This is the handle at the rear end of a digital syringe. The user pulls it to fill, pushes it with the thumb to dispense, and turns it to tighten or free the plunger.

It bears on the flat rear face of a plastic carrier, which is the datum. The carrier's bore, 8.8 mm wide at that face, should roughly centre it. Through the bore comes an M3 bolt that cannot turn; when tight, its end stands 6 mm behind the datum. Turning the knob with about 60 N mm must draw the bolt rearwards, with a pull near 45 N, and the thread has to survive years of this. Pushes and pulls along the axis are around 5 N, with an occasional 10 N from the side. Keep it under 20 mm in diameter and within 20 mm behind the datum, light, and closed at the back. Ethanol wipes; 2,000 a year.

Fingers pull and a thumb pushes, so the shape is a 12 mm neck with a 16 mm head behind it: the 2 mm step gives the fingers an edge. It stands 18.5 mm behind the carrier. Eight flutes on neck and head help turning.

ABS, injection moulded, gives this form at low weight. The head is cored out from behind, which keeps its wall near 2.1 mm and avoids sink marks. A recess 13.4 mm wide and 1.5 mm deep takes a cap to close it.

Plastic threads would wear, so a 4 mm hole takes a brass M3 insert, pressed in from behind. It rests on a shoulder with a 3.4 mm hole for the bolt. Most of the 60 N mm is lost where the knob's face rubs on the carrier, about 5.1 mm from the axis: with friction of 0.2 there and 0.15 in the thread, the pull is 60 / (0.08 + 0.23 + 1.02) = 45 N. The bolt's 45 N pulls the insert against that shoulder, not back out of its hole. The hollow behind leaves room for the bolt's end.

An 8.4 mm pilot, 2.5 mm long, centres the knob in the carrier to about 0.2 mm.

The model, in OpenSCAD:

```openscad
// Knob. From the face that bears on the carrier; cored out from behind.

$fn = 96;

DRAFT = tan(1);
FLUTES = 8;
KNOB_D = 16;
KNOB_L = 18.5;
NECK_D = 12;
NECK_L = 7.5;
PILOT_D = 8.4;
PILOT_L = 2.5;
CAP_D = 13.4;
CAP_T = 1.5;

r = KNOB_D / 2;
neck = NECK_D / 2;
eps = 0.01;

// A round cutter of diameter d at its tip, drafted wider down to its root.
module peg(d, root, tip) {
    length = tip - root + eps;
    translate([0, 0, tip])
        mirror([0, 0, 1])
            cylinder(h = length, r1 = d / 2, r2 = d / 2 + DRAFT * length);
}

module body() {
    rotate_extrude()
        polygon([
            [1.7, -PILOT_L], [PILOT_D / 2, -PILOT_L], [PILOT_D / 2, 0],
            [neck - 0.1, 0], [neck, NECK_L], [r - 0.15, NECK_L], [r, KNOB_L - 0.7],
            [r - 0.4, KNOB_L], [CAP_D / 2, KNOB_L], [CAP_D / 2, KNOB_L - CAP_T],
            [5.9, KNOB_L - CAP_T], [5.75, NECK_L + 2], [3.4, NECK_L + 2],
            [3.3, 3.5], [1.995, 3.5], [1.955, -0.5], [1.7, -0.5]
        ]);
}

module flutes() {
    for (k = [0 : FLUTES - 1])
        rotate([0, 0, 360 / FLUTES * k]) {
            translate([neck + 0.1, 0, 0])
                peg(1.7, 0, NECK_L);
            translate([r + 0.1, 0, 0]) {
                peg(1.7, NECK_L - 1, KNOB_L - 3.5);
                translate([0, 0, KNOB_L - 3.5])
                    sphere(r = 0.84);
            }
        }
}

difference() {
    body();
    flutes();
}
```
